Film in a pallet wrapper runs over idle rollers. Each end of a roller turns on a fixed stub, and eight of these are needed per machine, 2,400 a year.

- The bearing is a 608: bore 8 mm, width 7 mm, inner ring 12.5 mm across its shoulder. Its outer ring is pressed into the roller, flush with the roller's end.
- The stub is carried by a 4 mm steel plate with a 5.5 mm hole. It must come off from outside the plate, with one M5 x 10 screw.
- The roller's end must keep 3 mm from the plate.
- Only the inner ring may touch the stub.
- Film pull can load one stub with 600 N sideways.
- Rollers are changed by the customer, so the bearing must slide off by hand.

With 2,400 a year, this should come off a bar lathe in a few cuts, so I take free-cutting steel, zinc-plated.

The collar is 12 mm across and 3 mm high. It sets the gap to the plate, and stays within the inner ring's 12.5 mm, so it can't rub on the seal or outer ring. The seat is 7.98 mm across, 0.02 under the bore, because the bearing is already pressed into the roller and has to slide here. It is 7 mm long, as wide as the bearing.

An M5 thread runs right through. The 10 mm screw passes the 4 mm plate and holds in 6 mm of thread. That leaves a wall of 1.5 mm round the thread under the bearing. With 600 N acting 3.5 mm from the collar, the bending stress there is about 50 MPa. Edges are broken by 0.3 mm to lead the bearing on.

The part in CadQuery (millimetres):

```python
"""Roller stub."""

import cadquery as cq

RING_PLAY = 0.02
STUB_H = 3

stub = (
    cq.Workplane("XY", origin=(0, 0, -STUB_H))
    .circle(12 / 2)
    .extrude(STUB_H)
    .edges("%CIRCLE")
    .chamfer(0.3)
    .faces(">Z")
    .workplane()
    .circle((8 - RING_PLAY) / 2)
    .extrude(7)
    .faces(">Z")
    .edges()
    .chamfer(0.3)
    .faces(">Z")
    .workplane()
    .hole(5)
)

result = stub
```
